- Fixed wing of a 4 kg underwater drone; it turns slow rising and sinking into forward travel. The same piece serves both sides.
- Datum: x = 0 lies 1 mm ahead of the nose tip, aft positive; hull axis at y = 0.
- It stands in a curved root block, 46.5 mm inside and 50 mm outside radius, which is slipped over the wing from its tip.
- The block has ten 1.9 mm holes: x = 376 to 429.2 in steps of 13.3, at 7° above and below the wing plane. Screw heads seat 2.1 mm above its inner face.
- Behind the block is a pocket from x = 357 to 433.2, 17.4 mm wide, down to a pressure tube of 40 mm radius.
- The tip must stay within 175 mm of the axis.
- Lines and ice edges should slide off.
- Handling: half the vehicle's weight, 20 N, on one tip.
- Ten a year, for sea water.

The block goes on over the tip, so the wing can only grow toward its root. I taper it from 49 mm chord and 6 mm thickness at the hull to 6.5 and 3.2 mm at the tip, 152 mm from the axis. The leading edge sweeps back 68 mm over 102 mm, about 34°, which sheds lines.

With 20 N on the tip the worst section lies about three quarters of the way out, near 23 MPa. Sintered PA12 bears some 45 MPa, so it will do, and ten pieces a year need no mould.

A foot of 62 x 17 mm, 6 mm thick and curved to the block, lies in the pocket and stays 0.5 mm off the tube. Ten 1.2 mm pilot holes take 1.6 x 6.5 mm tapping screws, which bite 4.4 mm. The tip load pulls about 30 N on each screw of one row.

The model, in CadQuery:

```python
"""Wing."""

import math
import cadquery as cq

BODY_R = 50
LINING_R = 46.5  # inner face of the root block, on which the foot bears
WING_ROOT, WING_TIP, SPAN = (378, 49, 6), (446, 6.5, 3.2), 304  # leading edge, chord, thickness
WING_FOOT_X = 371
WING_FOOT_L = 62
WING_FOOT_W = 17
WING_SCREWS = [(376 + k * 13.3, a) for k in range(5) for a in (-7, 7)]
TUBE_R = 40
AFT = (1, 0, 0)


def polar(r, angle):
    return r * math.cos(math.radians(angle)), r * math.sin(math.radians(angle))


def radial(x, r, angle):
    return cq.Plane((x, *polar(r, angle)), AFT, (0, *polar(1, angle)))


def foil(span, nose, chord, thickness):
    """A symmetric wing section at y = span, with a blunt trailing edge."""
    half = [(0, 0), (0.03, 0.42), (0.12, 0.8), (0.3, 1), (0.6, 0.85), (1, 0)]
    rim = [(nose + u * chord, span, v * (thickness / 2 - 0.4) + 0.4 * min(u / 0.03, 1)) for u, v in half]
    points = [cq.Vector(*p) for p in [(x, y, -z) for x, y, z in rim[:0:-1]] + rim]
    return cq.Wire.assembleEdges([
        cq.Edge.makeSpline(points, parameters=list(range(len(points)))),
        cq.Edge.makeLine(points[-1], points[0]),
    ])


def wing_section(y):
    share = (y - BODY_R) / (SPAN / 2 - BODY_R)
    nose, chord, thickness = (root + share * (tip - root) for root, tip in zip(WING_ROOT, WING_TIP))
    return foil(y, nose, chord, thickness)


wing = cq.Workplane(obj=cq.Solid.makeLoft([wing_section(LINING_R - 2), wing_section(SPAN / 2)], True))

# The foot that the small screws draw against the root block
foot_r = TUBE_R + 0.5
side = WING_FOOT_W / 2
y_in = math.sqrt(foot_r**2 - side**2)
y_out = math.sqrt(LINING_R**2 - side**2)
foot = (
    cq.Workplane("YZ", origin=(WING_FOOT_X, 0, 0))
    .moveTo(y_in, -side)
    .lineTo(y_out, -side)
    .threePointArc((LINING_R, 0), (y_out, side))
    .lineTo(y_in, side)
    .threePointArc((foot_r, 0), (y_in, -side))
    .close()
    .extrude(WING_FOOT_L)
)
wing = wing.union(foot)

for x, a in WING_SCREWS:
    wing = wing.cut(cq.Workplane(radial(x, BODY_R, a)).circle(1.2 / 2).extrude(-12))

result = wing
```
